Housing for one parcel latch on a drone. Datum: middle of its lower edge, on the back; x right, y up, z outward. The cover closes it at z 10.

- **Body behind:** lugs 5 wide, 2.2 high, 1.4 deep, top middles at (−9.5, 12) and (12, 3.4). Side 67 wide, 38 high.
- **Through screws, 2 mm:** (0.3, 20.3), (19.2, 27), (19.2, 5.4). A servo screw enters at (−14.3, 5).
- **Hook:** 5.6 thick, radius 12.3, swings from −1.5° (shut) to 47° (open) on a 2 mm pin at (6.5, 12.4).
- **Bolt:** 7.9 thick, slides 8.4 in +x. Undersides at y 14.5 (from x −20.3) and 4.7 (from x 4.6); top y 32.8 from x −14.7 to −5.9; bar top y 30.2, end x 7.5. A shoulder at x 2.6, from y 20.8 to 22.8, faces −x. Its tab, 2.8 thick, leaves upward at x −10.3.
- **Spring:** 4.5 across, ends at (16.9, 26.5).
- **Crank:** sweeps radius 8.3, only over the top, from 120° to 30° (counted from +x), about (−14.3, 24.2).
- **Parcel loop:** 4 mm thick, rises from below at x 0, pulls 30 N.

Wet, 60 °C; 600 a year.

The base is a tray, 44 × 35 × 10 mm, with two levels. The bolt slides on a floor 1.6 mm thick. The hook runs on a deck 3.8 mm thick, which gives its pin a longer seat, reamed to size.

The bolt is guided only at its corners, with 0.2 mm of play; elsewhere its top and undersides have 0.3 mm or more. Solid walls stop it at both ends, so neither spring nor servo has to. A flared seat catches the spring's end, and a 2.2 mm hole through the floor takes a pin that holds the spring back during assembly.

The loop enters a notch 5.6 wide and 13 high with a rounded mouth. The tab has a slot 13.8 × 3.4 mm in the top.

Pockets in the back hang on the body's lugs. A 3 mm peg on the front clocks the cover.

It is printed in PETG on its back. The guides then stand upright, and the parcel's pull runs along the layers, not across them.

CAD program (CadQuery, mm):

```python
"""Latch base."""

from math import cos, radians, sin, tan
import cadquery as cq

PLAY = 0.3  # running clearance in the plane of the latch
GUIDE_PLAY = 0.2  # at the bolt's guides
END_PLAY = 0.25  # running clearance across that plane
LEAD_IN = 0.4
SMALL_CLEAR = 2.2
SMALL_PILOT = 1.6
LONG_SCREW_L = 18
TIP_ROOM = 1.2  # pilot hole beyond a screw's tip
PIN_D = 2
PEG_D = 3
PEG_H = 1.4
SERVO_L = 22.8
SERVO_AXIS = 6.1  # shaft from the lead's end of the case
SERVO_MID = SERVO_AXIS - SERVO_L / 2
EAR_T = 2.5
EAR_PITCH = 27.8
SERVO_X, SERVO_Y = -14.3, 24.2  # the shaft in the module
LUG_W, LUG_H, LUG_OUT = 5, 2.2, 1.4  # a latch module hangs on two lugs, so its screws only hold it to the side
LUGS = [(-9.5, 12), (12, 3.4)]  # the middles of their flat tops
MODULE_W, MODULE_H, MODULE_R, MODULE_FOOT_R = 44, 35, 1.5, 0.6
BASE_T, COVER_T = 10, 3
FLOOR_T, DECK_T, SIDE_WALL, TOP_WALL = 1.6, 3.8, 1.2, 2  # the bolt slides on the floor, the hook on the deck
SEAT_T = 6
NOTCH_W, NOTCH_H, NOTCH_MOUTH_R = 5.6, 13, 1.2
SLOT_FROM, SLOT_TO, SLOT_W = -11, 2.8, 3.4
PIVOT = (6.5, 12.4)
COVER_SCREWS = [(0.3, 20.3), (19.2, 27), (19.2, 5.4)]
COVER_PEG = (-9.5, 4)  # the pivot pin locates the cover, and this peg clocks it
LOWER_EAR = (SERVO_X, SERVO_Y + SERVO_MID - EAR_PITCH / 2)
SERVO_Z = BASE_T + COVER_T + SEAT_T + EAR_T
INNER_WALL, CEILING = MODULE_W / 2 - SIDE_WALL, MODULE_H - TOP_WALL
HOOK_R = 12.3
HUB_R = 2.5
TIP_DOWN = 31
JAW_SLOPE = 7
JAW_TIP = (-HOOK_R * cos(radians(TIP_DOWN)), -HOOK_R * sin(radians(TIP_DOWN)))
THROAT_X = NOTCH_W / 2 - PIVOT[0]
THROAT = (THROAT_X, JAW_TIP[1] - (THROAT_X - JAW_TIP[0]) * tan(radians(JAW_SLOPE)))
LAND_TO = 5.7
HOOK_SHUT = -1.5
HOOK_TOP = PIVOT[1] + HUB_R + PLAY
STROKE = 8.4  # the crank moves it 7.5, and 8.3 at dead centre
BOLT_Z = FLOOR_T + END_PLAY
BOLT_T = BASE_T - FLOOR_T - 2 * END_PLAY
BAR_TO, BAR_H, BAR_Y = 7.5, 7.4, 26.5
BAR_LOW, BAR_HIGH = BAR_Y - BAR_H / 2, BAR_Y + BAR_H / 2
TOE_TO = -10.8
TOE_Y = 14.5
STOP_X = 2.6
LOCK, NOSE_R = 1.6, 0.8  # the flat that stands on the hook's land, and the nose behind it
LEG_TO = PIVOT[0] + LAND_TO
LEG_FROM = LEG_TO - LOCK - NOSE_R
ARM_FROM = 4.6
ARM_Y = 4.7
ARM_RISE = (7.9, 11.3)
POST_R = 2.1  # round the lower cover screw
SPRING_BORE, SPRING_SEAT = 5, 1
BLOCK_X = BAR_TO + STROKE  # the bar's end meets this solid corner of the base: the open stop
SPRING_Z = BOLT_Z + BOLT_T / 2
KEEPER = (5.3, BAR_Y)  # a 2 mm pin through floor and bolt keeps the spring in its bore until the cover is on


def turned(point, angle):
    """A point of the hook, placed in the module with the hook turned by angle."""
    c, s = cos(radians(angle)), sin(radians(angle))
    return PIVOT[0] + point[0] * c - point[1] * s, PIVOT[1] + point[0] * s + point[1] * c


def level(z):
    """A workplane at height z."""
    return cq.Workplane("XY", origin=(0, 0, z))


post = (COVER_SCREWS[2][0] - POST_R, COVER_SCREWS[2][1] + POST_R)
toe_ledge, arm_ledge, bay_to = TOE_Y - GUIDE_PLAY, ARM_Y - GUIDE_PLAY, TOE_TO + STROKE + PLAY
tip, throat = (cq.Vector(*turned(p, HOOK_SHUT)) for p in (JAW_TIP, THROAT))
shut = [(x, tip.y + (throat.y - tip.y) * (x - tip.x) / (throat.x - tip.x)) for x in (0, -HOOK_R)]  # the jaw's tip stops on this line

notch = level(0).slot2D(2 * NOTCH_H, NOTCH_W, 90).extrude(BASE_T)
base = (
    level(0)
    .box(MODULE_W, MODULE_H, BASE_T, centered=(True, False, False))
    .edges("|Z and <Y").fillet(MODULE_FOOT_R)
    .edges("|Z and >Y").fillet(MODULE_R)
    .cut(notch)
    .edges("|Z")
    .edges(cq.selectors.BoxSelector((-NOTCH_W, -1, 0), (NOTCH_W, 1, BASE_T)))
    .fillet(NOTCH_MOUTH_R)
)

# room for the hook
hook_limits = (
    level(DECK_T)
    .polyline([(-HOOK_R, -1), (post[0], -1), (post[0], HOOK_TOP), (STOP_X, HOOK_TOP), (STOP_X, toe_ledge), (0, toe_ledge), *shut])
    .close()
    .extrude(BASE_T)
)
underside = level(DECK_T).moveTo(PIVOT[0], 0).rect(2 * PIVOT[0], NOTCH_H).extrude(BASE_T)  # it opens in the underside
hook_room = (
    level(DECK_T)
    .moveTo(*PIVOT)
    .circle(HOOK_R + PLAY)
    .extrude(BASE_T)
    .intersect(hook_limits)
    .union(underside)
)
base = base.cut(hook_room)

# room for crank and bolt, with a guide at each of the bolt's corners
bay = (
    level(FLOOR_T)
    .polyline([
        (-INNER_WALL, toe_ledge), (bay_to, toe_ledge), (bay_to, BAR_LOW - PLAY), (STOP_X, BAR_LOW - PLAY), (STOP_X, HOOK_TOP),
        (LEG_FROM - PLAY, HOOK_TOP), (LEG_FROM - PLAY, ARM_RISE[1] + PLAY), (ARM_FROM - PLAY, ARM_RISE[0] + PLAY),
        (ARM_FROM - PLAY, arm_ledge), (post[0], arm_ledge), post, (INNER_WALL, post[1]), (INNER_WALL, BAR_LOW + PLAY),
        (BLOCK_X, BAR_LOW + PLAY), (BLOCK_X, BAR_HIGH + GUIDE_PLAY), (SLOT_TO, BAR_HIGH + GUIDE_PLAY), (SLOT_TO, CEILING),
        (-INNER_WALL, CEILING),
    ])
    .close()
    .extrude(BASE_T)
    .edges("|Z")
    .edges(cq.selectors.NearestToPointSelector((*post, FLOOR_T + BASE_T / 2)))
    .fillet(POST_R)
)
base = base.cut(bay)

# the spring's seat, flared to catch its end
seat_mouth = (SPRING_BORE + PLAY) / 2
seat_end = seat_mouth - SPRING_SEAT / tan(radians(75))
spring_seat = (
    level(SPRING_Z - SPRING_BORE / 2)
    .polyline([
        (BLOCK_X, BAR_Y - seat_mouth), (BLOCK_X + SPRING_SEAT, BAR_Y - seat_end),
        (BLOCK_X + SPRING_SEAT, BAR_Y + seat_end), (BLOCK_X, BAR_Y + seat_mouth),
    ])
    .close()
    .extrude(BASE_T)
)
base = base.cut(spring_seat)

# the tab's slot
tab_slot = (
    level(BASE_T - SLOT_W)
    .moveTo((SLOT_FROM + SLOT_TO) / 2, MODULE_H - TOP_WALL / 2)
    .rect(SLOT_TO - SLOT_FROM, TOP_WALL)
    .extrude(SLOT_W)
)
base = base.cut(tab_slot)

peg = level(BASE_T).moveTo(*COVER_PEG).circle(PEG_D / 2).extrude(PEG_H)
base = base.union(peg).edges(">Z").chamfer(LEAD_IN)

lug_h = LUG_H + GUIDE_PLAY
lug_pockets = (
    level(0)
    .pushPoints([(x, y - lug_h / 2) for x, y in LUGS])
    .rect(LUG_W + 2 * GUIDE_PLAY, lug_h)
    .extrude(LUG_OUT + LEAD_IN)
)
base = base.cut(lug_pockets)
mouths = base.faces("<Z").val().innerWires()
base = base.newObject([edge for mouth in mouths for edge in mouth.Edges()]).chamfer(PLAY)

base = (
    base
    .copyWorkplane(level(DECK_T))
    .pushPoints([PIVOT])
    .cskHole(PIN_D, PIN_D + 2 * PLAY, 90, DECK_T)
    .copyWorkplane(level(FLOOR_T))
    .pushPoints([KEEPER])
    .cskHole(SMALL_CLEAR, SMALL_CLEAR + 2 * PLAY, 90, FLOOR_T)
    .copyWorkplane(level(BASE_T))
    .pushPoints(COVER_SCREWS)  # these pass through, and hold the whole module to the body
    .hole(SMALL_CLEAR, BASE_T)
    .copyWorkplane(level(BASE_T))
    .pushPoints([LOWER_EAR])
    .cskHole(SMALL_PILOT, SMALL_CLEAR, 90, LONG_SCREW_L - (SERVO_Z - BASE_T) + TIP_ROOM)
)

result = base
```
